- Joins an end plate to a loader's ram and carries the two rubber buffers that end its stroke. One sits on each side of the ram, at both ends.
- Datum: the ram's side face, its centre line and its end.
- Ram: 100 mm wide; its 12 mm wall has M8 threads 25 mm either side of centre, 15 and 50 mm from the end.
- End plate: flush with the ram's end; two M8 screws, 40 mm either side of centre and 21 mm out from the ram.
- Buffers: 22 mm diameter, M5 screws, 39 mm either side of centre and 31 mm out, pointing away from the end plate.
- A guide rail on the same face begins 71 mm from the end.
- Load: up to about 2.6 kN along the ram in a homing stop.
- 600 a year.

The buffers fix two of the dimensions. With a radius of 11 mm, 39 + 11 = 50 mm gives a width of 100 mm, and 31 + 11 = 42 mm gives the depth. Their bases then reach the outline of the top face. Its rounded and chamfered edges leave up to 1 mm of their rims without support, about 2% of each base, which does no harm. The height of 65 mm stops 6 mm short of the rail.

A solid block of 6061-T6, milled and anodised, suits a part that is screwed from three directions. Four M8 screws pass through into the ram. Their heads are sunk 14 mm, leaving a 28 mm grip, so a stock 40 mm screw fills the 12 mm wall exactly. At 25 N m the four clamp with about 62 kN, and friction alone holds more than twice the 2.6 kN of a stop.

The end face has two M8 threads 22 mm deep for the end plate. The opposite face has two blind M5 threads for the buffers.

CAD program (build123d, mm):

```python
"""Stop block. A foot block that carries two buffers."""

from build123d import *

CORE = {5: 4.2, 6: 5, 8: 6.8, 10: 8.5}  # tap drills
CLEAR = {5: 5.5, 6: 6.6, 8: 9}  # clearance holes
SINK = {5: 10, 6: 11, 8: 14}  # counterbores for ISO 4762 heads
SINK_DEEP = 9  # usual depth of a counterbore
TAP_DEEP = 22  # M8 threads in edges and blocks
TAP_BLIND = 15.5  # M5 threads for the buffers
TAP_RUNOUT = 3  # the tap drill goes this much deeper
EDGE, CORNER_R = 0.5, 1  # chamfered edges; rounded corners of the outline
RAM_W = 100
STOP_W, STOP_H, STOP_SINK = 42, 65, 14  # size out from the ram and along it; depth of the counterbores
STOP_TIES = [(x, y) for x in (-25, 25) for y in (15, 50)]  # M8 into the ram's wall
STOP_SCREWS = (-40, 40)  # M8 from the plate
STOP_BUFFERS, STOP_BUFFER_OUT = (-39, 39), 31


def facing(at, normal):
    return Location(Plane(origin=at, z_dir=normal))


def on_top(points, z):
    return [Pos(x, y, z) for x, y in points]


def break_edges(builder):
    """Rounds the outline's corners, and chamfers all edges of the lowest and the highest face."""
    rim = builder.faces().filter_by(Plane.XY).sort_by(Axis.Z)[0].outer_wire()
    fillet([edge for edge in builder.edges().filter_by(Axis.Z) if rim.distance_to(edge) < EDGE], CORNER_R)
    faces = builder.faces().filter_by(Plane.XY).sort_by(Axis.Z)
    chamfer(faces[0].edges() + faces[-1].edges(), EDGE)


def counterbore(places, size, deep=SINK_DEEP):
    with Locations(*places):
        CounterBoreHole(CLEAR[size] / 2, SINK[size] / 2, deep)


def tap(places, size, deep=None, drilled=None):
    """Tapped holes; through, if no depth is given."""
    with Locations(*places):
        Hole(size / 2, deep)
        if deep:
            Hole(CORE[size] / 2, drilled or deep + TAP_RUNOUT)


def make_foot_block():
    """Lies against the ram with z = 0, and against the end plate with y = 0."""
    with BuildPart() as block:
        Box(RAM_W, STOP_H, STOP_W, align=(Align.CENTER, Align.MIN, Align.MIN))
        break_edges(block)
        counterbore(on_top(STOP_TIES, STOP_W), 8, STOP_SINK)
        tap([facing((x, 0, STOP_W / 2), (0, -1, 0)) for x in STOP_SCREWS], 8, TAP_DEEP)
    return block.part


with BuildPart() as block:
    add(make_foot_block())
    tap([facing((x, STOP_H, STOP_BUFFER_OUT), (0, 1, 0)) for x in STOP_BUFFERS], 5, TAP_BLIND)

result = block.part
```
